A servo for model aircraft needs a compound gear that runs directly above its motor. The pin cannot reach down past the motor's pinion, so it stands on a fixed bridge which the gear must straddle. Heights are from the underside of the lower wheel.

- Bridge: 7.2 mm across at height 0, 6.0 at 2.3, then a 3.6 mm post ending at 4.4, on which the gear rests. Pin: 1.5 mm.
- Input: 10 teeth, module 0.3, 25 degrees, shift +0.3, at 9.0 mm centres, heights −0.4 to 1.9.
- Output: 31 teeth, module 0.45, 25 degrees, shift −0.25, at 9.0 mm, heights 7.8 to 11.0.
- Between heights 1.9 and 7.8 a neighbour passes 5.3 mm from the axis.
- Ceiling at 11.2.
- 0.077 N m at stall, 650 rpm, damp air.
- 50,000 a year.

The gear becomes a hollow drum. Its 8.0 mm bore clears the 7.2 mm bridge, and its 9.8 mm outside clears the neighbour at 5.3 mm radius. That leaves a wall of 0.9 mm.

Below is a 50-tooth wheel, 1.5 mm wide. On top is a 9-tooth pinion, whose teeth carry 0.077 / 0.002 = 38 N at stall. A 5.4 mm hub backs those teeth from below and stops 0.4 mm short of the wheel that they drive. Plain nylon would be too weak here when damp, so the gear is moulded in acetal.

The pin runs only in the upper part, but the bore there is 6.6 mm long. With 0.03 mm of play on the pin the gear can lean by about 0.3 degrees.

A ring gate at the pinion's end feeds the bore evenly, and a countersink removes it below the face. The drum's corners are rounded where it meets the wheel and the hub.

The model, in FreeCAD:

```python
"""Second gear, with the lower wheel's underside at z = 0. Heights named _Z, _TOP or _CEILING count from the servo's underside, 21.3 lower."""

import FreeCAD as App
import Part
from FreeCAD import Vector
from math import acos, cos, pi, radians, sin, tan

DRAFT = 0.5
LEAD_IN, ROOT_R = 0.3, 0.3  # chamfer of bores, and radius of inside corners
STAGE_1 = (9, 51, 0.3, 0.45, 20)
STAGE_2 = (10, 50, 0.3, 0.3, 25)
STAGE_3 = (9, 31, 0.45, 0.25, 25)
STAGE_4 = (10, 25, 0.6, 0.2, 25)
BACKLASH = {STAGE_1: 0.07, STAGE_2: 0.06, STAGE_3: 0.04, STAGE_4: 0.04}  # taken off the wheels, least where the horn feels it
FACE_1, FACE_2, FACE_3, FACE_4 = 0.9, 1.5, 3.2, 5.5  # widths of the wheels
GEAR_GAP = 0.4
GEAR_1_Z = 20.0
GEAR_2_Z = GEAR_1_Z + FACE_1 + GEAR_GAP
GEAR_3_Z = GEAR_2_Z + FACE_2 + GEAR_GAP  # underside of the neighbour that passes the drum
WHEEL_3_Z = GEAR_3_Z + FACE_4 + GEAR_GAP
TRAIN_TOP = WHEEL_3_Z + FACE_3
GEAR_BORE = 1.53
DRUM_D, DRUM_BORE, DRUM_CEILING, DRUM_TOP, HUB_2_D = 9.8, 8.0, 25.7, 26.9, 5.4  # gear 2
GATE_SINK_D, GATE_SINK_ANGLE = 2.5, 118  # each gear is fed all round its bore; this countersink takes the gate off, under the face


def polar(radius, angle):
    return Vector(radius * cos(angle), radius * sin(angle), 0)


def involute_gear(teeth, module, shift, pressure_angle, backlash, z):
    """Spur gear outline with round roots and a tooth on +x."""
    angle = radians(pressure_angle)
    pitch_r = module * teeth / 2
    base_r, tip_r, root_r = pitch_r * cos(angle), pitch_r + module * (1 + shift), pitch_r - module * (1.25 - shift)
    foot_r = root_r + 0.25 * module

    def half_tooth(radius):
        roll = acos(min(base_r / radius, 1))
        return (pi / 2 + 2 * shift * tan(angle) - backlash / module) / teeth + tan(angle) - angle - tan(roll) + roll

    radii = [foot_r + (tip_r - foot_r) * k / 5 for k in range(6)]
    rising, falling = Part.BSplineCurve(), Part.BSplineCurve()
    rising.interpolate([polar(r, -half_tooth(r)) for r in radii])
    falling.interpolate([polar(r, half_tooth(r)) for r in reversed(radii)])
    tip = Part.Arc(polar(tip_r, -half_tooth(tip_r)), polar(tip_r, 0), polar(tip_r, half_tooth(tip_r)))
    root = Part.Arc(polar(foot_r, half_tooth(foot_r)), polar(root_r, pi / teeth), polar(foot_r, 2 * pi / teeth - half_tooth(foot_r)))
    tooth = [curve.toShape() for curve in (rising, tip, falling, root)]
    outline = Part.Wire([edge.rotated(Vector(), Vector(0, 0, 1), 360 * k / teeth) for k in range(teeth) for edge in tooth])
    return Part.Face(outline).translated(Vector(0, 0, z))


def pinion_outline(stage, z):
    teeth, _, module, shift, pressure_angle = stage
    return involute_gear(teeth, module, shift, pressure_angle, 0, z)


def wheel_outline(stage, z):
    _, teeth, module, shift, pressure_angle = stage
    return involute_gear(teeth, module, -shift, pressure_angle, BACKLASH[stage], z)


def drafted(d, z, top):
    """Round body of diameter d at z that narrows towards its top."""
    height = top - z
    return Part.makeCone(d / 2, d / 2 - height * tan(radians(2 * DRAFT)), height, Vector(0, 0, z))


def ring(shape, z):
    """The smallest full circle at height z."""
    circles = [e for e in shape.Edges if len(e.Vertexes) == 1 and abs(e.CenterOfMass.z - z) < 1e-6]
    return [min(circles, key=lambda e: e.Length)]


def mouth(d, z):
    """Lead-in chamfer of a hole that runs up from z."""
    return Part.makeCone(d / 2 + LEAD_IN, d / 2, LEAD_IN, Vector(0, 0, z))


def gate_sink(z, d=GATE_SINK_D):
    """The countersink that runs down from the gated end of a bore."""
    depth = d / 2 / tan(radians(GATE_SINK_ANGLE / 2))
    return Part.makeCone(0, d / 2, depth, Vector(0, 0, z - depth))


def pin_bore(shape, foot, top):
    """A bore with its lead-in below and its gate above."""
    shape = shape.cut(Part.makeCylinder(GEAR_BORE / 2, top - foot, Vector(0, 0, foot)))
    shape = shape.cut(mouth(GEAR_BORE, foot))
    return shape.cut(gate_sink(top))


drum_top = DRUM_TOP - GEAR_2_Z
hub_top = WHEEL_3_Z - GEAR_GAP - GEAR_2_Z
ceiling = DRUM_CEILING - GEAR_2_Z

gear = wheel_outline(STAGE_2, 0).extrude(Vector(0, 0, FACE_2))

# drum
gear = gear.fuse(drafted(DRUM_D, FACE_2, drum_top))
gear = gear.makeFillet(ROOT_R, ring(gear, FACE_2))
gear = gear.makeFillet(2 * ROOT_R, ring(gear, drum_top))

# hub, which backs the pinion's teeth
gear = gear.fuse(drafted(HUB_2_D, drum_top, hub_top))
gear = gear.makeFillet(ROOT_R, ring(gear, drum_top))

pinion = pinion_outline(STAGE_3, hub_top).extrude(Vector(0, 0, FACE_3 + GEAR_GAP))
gear = gear.fuse(pinion.rotated(Vector(), Vector(0, 0, 1), 90 + 180 / STAGE_3[0]))

cavity = drafted(DRUM_BORE, 0, ceiling)
gear = gear.cut(cavity.makeFillet(ROOT_R, ring(cavity, ceiling)))
gear = pin_bore(gear, ceiling, TRAIN_TOP - GEAR_2_Z)

result = gear
Part.show(result)
```
